When a syringe pump dispenses, its screw pushes back on a flanged ball bearing. This part keeps that bearing in its plate.

Datum: the plate's outer face and the screw axis.

- The bearing's flange is 15 mm across and lies 1 mm below the face, in a recess of 15.2 mm. The outer ring is 13 mm across; its shield begins at 11.2 mm and must not be touched.
- The flange must be clamped, not merely covered.
- Two M2 threads, 9.75 mm above and below the axis. The screws have 3.8 mm heads and are 5 mm long; the threads are 3.5 mm deep.
- An M5 lock nut, 8 mm across flats and 9.2 mm across corners, turns on the axis and must be reached with a socket once this part is on.
- Load: 60 N outward in work, and 442 N when the motor stalls against a blocked plunger.
- 500 a year, indoors.

Clamping the flange means the part must touch the bearing before it touches the plate. The spigot is therefore 1.1 mm long in a recess 1 mm deep to the flange, which leaves a 0.1 mm gap under the disc for the screws to pull on.

It is turned from 6061-T6 bar, with spigot, clamping face and bore in one chucking so that they run true; the screw holes are drilled in a jig and the part is anodised. The spigot is 15.1 mm across, 0.05 mm clear all round. The 12.5 mm bore keeps off the shield and leaves 1.6 mm round the nut's corners for a thin socket.

The disc is 24 mm across, just enough to carry the screw heads, and 2 mm thick, which gives the screws 2.9 mm of thread. Each carries 30 N in work, about 14 MPa on an M2's 2.07 mm². In a stall it carries 221 N, about 107 MPa, half of the 210 MPa at which even a soft A2-50 screw yields. The stall also bends the disc across its middle, with 221 N on a lever of 5.45 mm: about 160 MPa in its two sides of 5.75 x 2 mm, where 6061-T6 bears 240 MPa.

The model, in build123d:

```python
"""Bearing retainer. Clamps the bearing's flange in the end plate and takes the dispensing thrust; the lock nut turns in its bore.

The origin is on the screw axis in the disc's outer face, 2.1 mm outside the plate's outer face; x runs into the plate."""

from build123d import *

EDGE_BREAK = 0.3
LEAD_IN = 0.3
M2_CLEAR = 2.4
PLATE_T = 5
BEARING_W = 4
BEARING_FLANGE_D = 15
BEARING_SINK = PLATE_T - BEARING_W                       # under the outer face, which leaves it flush inside
RECESS_D = BEARING_FLANGE_D + 0.2
RETAINER_D, RETAINER_T, RETAINER_BORE, RETAINER_PCD = 24, 2, 12.5, 19.5
RETAINER_GAP = 0.1                                       # stays open, so that the spigot squeezes the bearing's flange
SPIGOT_D, SPIGOT_L = RECESS_D - 0.1, BEARING_SINK + RETAINER_GAP
RETAINER_HOLES = [(0, side * RETAINER_PCD / 2) for side in (-1, 1)]
AHEAD = (1, 0, 0)
BACK = (-1, 0, 0)


def on_station(x, points, way=AHEAD, z=0):
    """Places on a face across the screw axis that looks the given way."""
    return [Location(Plane((x, u, z + v), x_dir=(0, 1, 0), z_dir=way)) for u, v in points]


def half_section(*points, plane=Plane.XY):
    """The half section of a round piece, from (place along the axis, diameter)."""
    with BuildSketch(plane) as sketch:
        Polygon(*[(x, d / 2) for x, d in points], align=None)
    return sketch.sketch


c, end = EDGE_BREAK, RETAINER_T + SPIGOT_L
with BuildPart() as retainer:
    revolve(half_section(
        (0, RETAINER_BORE + 2 * c), (0, RETAINER_D - 2 * c), (c, RETAINER_D), (RETAINER_T, RETAINER_D), (RETAINER_T, SPIGOT_D),
        (end - LEAD_IN, SPIGOT_D), (end, SPIGOT_D - 2 * LEAD_IN), (end, RETAINER_BORE), (c, RETAINER_BORE)), Axis.X)
    with Locations(*on_station(0, RETAINER_HOLES, BACK)):
        Hole(M2_CLEAR / 2)

result = retainer.part
```
